When the belt is slack, a waist-worn walking aid of 3.7 kg hangs from two shoulder pads, so each takes 18 N. The right-hand pad begins between the shoulder blades, its centre line 21 mm from the spine, where it butts against the left pad and a lower back pad; a leather yoke reaching 45 mm from the spine is sewn over the joint and laps it by up to 22 mm. It goes over the shoulder, which bends it through 143° at about 36 mm radius, and ends on the chest 170 mm from the body's middle. There a plastic strap adjuster, 27 mm wide and 34 long and leaning by 5°, is sewn to its outer face by a 15 mm tab. It is worn over clothing, with sweat, and 600 are needed a year.

The pad has to spread a narrow strap's pull and breathe, so it is 5 mm foam with mesh on both faces, which also hold the stitches. It is 447 mm long.

Its width follows the load. It starts at 42 mm, so that its inner edge lies on the spine's line and meets the other pad. It grows to 52 mm over the shoulder, where about 90 mm of length bears. Round the bend that spans only 64 mm from back to front, so 18 N is some 5.4 kPa. At the chest it is 45 mm, which leaves about 8 mm beyond each side of the adjuster and keeps the hard plastic off the wearer. The front corners are rounded at 12 mm.

The centre line curves outward from 21 to 170 mm, so the pad passes beside the neck and points at the strap below. It is die-cut to that curve and set over a warm shoulder form; bent cold at 36 mm radius, foam would wrinkle on the inside.

The model, in build123d:

```python
"""Shoulder pad right.

x runs up the back from the pad's rear end, y = 0 is the spine's line with the wearer's right at -y, and z points rearward, so away from the body only at the back.
"""

import math
from functools import cache
from build123d import *

SIDES = (1, -1)  # the pad's inner edge, its outer edge
SHOULDER_T = 5
SHOULDER_PATH = [("run", 52), ("roll", -15, 200), ("run", 26), ("roll", -143, 36), ("run", 6), ("roll", -18, 200), ("run", 158)]
SHOULDER_LINE = [(0, 21.2, 42), (36, 25, 43), (82, 33.5, 45), (117, 47, 46), (143, 66, 49), (174, 99, 52), (206, 135, 50), (232, 154, 47), (268, 165.5, 45), (315, 170, 45), (360, 170.5, 45)]  # length along, middle, width


def skew_of(step):
    return step[3] if step[0] == "roll" and len(step) > 3 else 0


def length_of(step):
    return step[1] if step[0] == "run" else math.radians(abs(step[1])) * step[2] / math.cos(math.radians(skew_of(step)))


def stride(step, share=1.0):
    if step[0] == "run":
        return Pos(step[1] * share)
    r, skew = math.copysign(step[2], step[1]), skew_of(step)
    if step[0] == "sway":
        return Pos(0, r) * Rot(0, 0, step[1] * share) * Pos(0, -r)
    return Rot(0, 0, -skew) * Pos(0, length_of(step) * share * math.sin(math.radians(skew)), r) * Rot(0, -step[1] * share, 0) * Pos(0, 0, -r) * Rot(0, 0, skew)


def along(steps, s=None):
    """Where the band is after a length s, or at its end."""
    here, s = Location(), sum(map(length_of, steps)) if s is None else s
    for k, step in enumerate(steps):
        if s <= length_of(step) or k == len(steps) - 1:
            return here * stride(step, s / length_of(step))
        here, s = here * stride(step), s - length_of(step)


def band(steps, width, thickness):
    def cut(at, w, skew=0):
        return at * Rot(0, 0, -skew) * Face.make_rect(w / math.cos(math.radians(skew)), thickness, Plane.YZ)

    here, skews = Location(), [0, *map(skew_of, steps), 0]
    with BuildPart() as strap:
        for k, step in enumerate(steps):
            if step[0] == "run":
                wide = step[2] if len(step) > 2 else width
                ends = [cut(here, width, skews[k]), cut(here * stride(step), wide, skews[k + 2])]
                loft(ends, ruled=True)
                width = wide
            elif skew_of(step):
                loft([cut(here * stride(step, n / 8), width, skew_of(step)) for n in range(9)])
            else:
                way = math.copysign(1, step[1])
                hinge = Axis((0, 0, way * step[2]), (0, -way, 0)) if step[0] == "roll" else Axis((0, way * step[2], 0), (0, 0, way))
                revolve(cut(here, width), hinge.located(here), abs(step[1]))
            here *= stride(step)
    return strap.part


def wrapped(outline, steps, thickness):
    """A flat outline (x along the band, y across) laid on the band."""
    box = outline.bounding_box()
    longer = [("run", 5), *steps, ("run", 5)]
    slab = Pos(-5, box.center().Y) * band(longer, box.size.Y + 20, thickness)
    walls = []
    for edge in outline.edges():
        count = max(int(edge.length / 3), 6)
        frames = [Pos(-5) * along(longer, p.X + 5) * Pos(0, p.Y) for p in edge.positions([k / count for k in range(count + 1)])]
        rails = [Edge.make_spline([(f * Pos(0, 0, z)).position for f in frames], parameters=list(range(count + 1))) for z in (-thickness, thickness)]
        walls.append(Face.make_surface_from_curves(*rails))
    return min(slab.solid().split(Shell(walls), keep=Keep.ALL), key=lambda s: s.bounding_box().diagonal)


SHOULDER_L = sum(map(length_of, SHOULDER_PATH))


@cache
def shoulder_outline():
    _, middle, wide = SHOULDER_LINE[-1]
    with BuildSketch() as outline:
        with BuildLine():
            edges = [Spline(*[(s, -v + way * w / 2) for s, v, w in SHOULDER_LINE], tangents=[(1, 0), (1, 0)]) for way in SIDES]
            Line(edges[0] @ 0, edges[1] @ 0)
            FilletPolyline(edges[0] @ 1, (SHOULDER_L, -middle + wide / 2), (SHOULDER_L, -middle - wide / 2), edges[1] @ 1, radius=12)
        make_face()
    return outline.sketch


@cache
def make_shoulder_pad_right():
    with BuildPart() as pad:
        add(wrapped(shoulder_outline(), SHOULDER_PATH, SHOULDER_T))
    return pad.part


result = make_shoulder_pad_right()
```
